This hub ties a robot joint's rotor to its brake's friction ring and carries the motor's encoder ring, at 2,000 rpm and 2.4 N m of braking. Stations run back from the rear bearing's inner ring, on which the hub seats. The shaft is 37.48 mm, with a key 2 mm wide standing 0.8 mm proud from 1 to 7 mm. A nut clamps the hub at 16 mm. An armature of 46 mm bore, which cannot turn, ends at 6.2 mm with the brake shut, and slides 0.2 mm forward to open it. The friction ring fills 6.2 to 9.2 mm; its 57 mm bore has six slots 6.16 mm wide, reaching radius 33.8 mm, and it must float along the axis. A fixed plate of 57 mm bore follows to 11.2 mm. Bearing tolerances may bring the rotor 0.2 mm forward. The encoder ring, 56 × 41 × 1.2 mm, seats at 15 mm. 500 a year, for dry indoor use.

Everything here spins, so I want a light metal that still takes pressure on thin edges: 7075-T6, turned from bar. The bore and the encoder ring's seat are cut in one chucking, so the ring runs true.

Six milled blades, 6 mm wide and 33.5 mm to the tip, drive the friction ring with 0.08 mm a side. Each carries about 2.4 / 0.030 / 6 = 13 N. They are only 1.8 mm thick and start at 6.9 mm. That leaves 0.7 mm to the armature and 0.5 mm to the plate, and the larger gap is on the side the rotor can creep towards.

Ahead of the blades a 44 mm sleeve passes the armature with 1 mm to spare. Behind them the body is 56 mm, so the plate slips over it. A broached keyway fixes the hub's angle and takes 2.4 / 0.0187 = 128 N. A 40.95 mm spigot centres the encoder ring for bonding.

CAD program (build123d, mm):

```python
"""Brake hub. Its blades drive the friction ring, and its rear face carries the motor's encoder ring."""

import math
from build123d import *

GLUE_GAP = 0.05
LEAD_IN = 0.5
ROTOR_BEARING = JOURNAL_D, BEARING_D, BEARING_W, _, _ = 40, 52, 7, 3, 28  # ISO 15, 61808
Z_BRAKE = 66.5
BLADES = 6
BLADE_W = 6
BLADE_TIP = 33.5
BLADE_T = 1.8
BLADE_ROUND = 1.8
HUB_BORE, HUB_SLEEVE_D, HUB_SLEEVE, HUB_DISC_D = 37.5, 44, 6.9, 52  # the blades keep further from the armature than from the plate: bearings and snap rings run narrow, and bring the rotor forward
KEY = 2
HUB_KEYWAY = 1
Z_HUB = Z_BRAKE + BEARING_W
TRACK = TRACK_D, TRACK_BORE, TRACK_T = 56, 41, 1.2
TRACK_SPIGOT = 1
Z_MOTOR_TRACK = 88.5
Z_NUT = Z_MOTOR_TRACK + TRACK_SPIGOT
HUB_BLANK_D, HUB_BODY, HUB_L, BLADE_CUT = 2 * BLADE_TIP + 1.6, Z_MOTOR_TRACK - Z_HUB, Z_NUT - Z_HUB, BLADE_T + 0.3
HUB_SHAPE = (
    [(HUB_SLEEVE_D, 0, 0.2), (HUB_SLEEVE_D, HUB_SLEEVE), (HUB_BLANK_D, HUB_SLEEVE), (HUB_BLANK_D, HUB_SLEEVE + BLADE_T), (TRACK_D, HUB_SLEEVE + BLADE_T), (TRACK_D, HUB_BODY, 0.2),
     (TRACK_BORE - GLUE_GAP, HUB_BODY), (TRACK_BORE - GLUE_GAP, HUB_L, 0.2)],
    [(HUB_BORE, 0, LEAD_IN), (HUB_BORE, HUB_L, 0.2)])


def chamfered(outside, inside):
    """Both sides of a turned shape as (radius, z), front to rear, with their chamfers worked in."""
    corners = [(Vector(d / 2, z), rest) for d, z, *rest in (*outside, *reversed(inside))]
    points = []
    for k, (at, rest) in enumerate(corners):
        neighbours = corners[k - 1][0], corners[(k + 1) % len(corners)][0]
        points.append([at + (other - at).normalized() * rest[0] for other in neighbours] if rest else [at])
    outer, inner = ([(p.X, p.Y) for corner in side for p in corner] for side in (points[:len(outside)], points[len(outside):]))
    return outer, inner[::-1]


def section(outside, inside):
    outer, inner = chamfered(outside, inside)
    with BuildSketch(Plane.XZ) as half:
        Polygon(*outer, *inner[::-1], align=None)
    return half.sketch


def blade_outline():
    with BuildSketch() as star:
        Circle(HUB_DISC_D / 2)
        with PolarLocations(0, BLADES):
            Rectangle(BLADE_TIP, BLADE_W, align=(Align.MIN, Align.CENTER))
        fillet(star.vertices().filter_by(lambda v: math.hypot(v.X, v.Y) > HUB_DISC_D / 2 + 1), BLADE_ROUND)
        fillet(star.vertices().filter_by(lambda v: math.hypot(v.X, v.Y) < HUB_DISC_D / 2 + 0.1), BLADE_ROUND)
    return star.sketch


with BuildPart() as hub:
    revolve(section(*HUB_SHAPE), Axis.Z)
    with BuildSketch(Plane.XY.offset(HUB_SLEEVE)):
        Circle(HUB_BLANK_D)
        add(blade_outline(), mode=Mode.SUBTRACT)
    extrude(amount=BLADE_CUT, mode=Mode.SUBTRACT)
    Box(HUB_BORE / 2 + HUB_KEYWAY, KEY, HUB_L, align=(Align.MIN, Align.CENTER, Align.MIN), mode=Mode.SUBTRACT)

result = hub.part
```
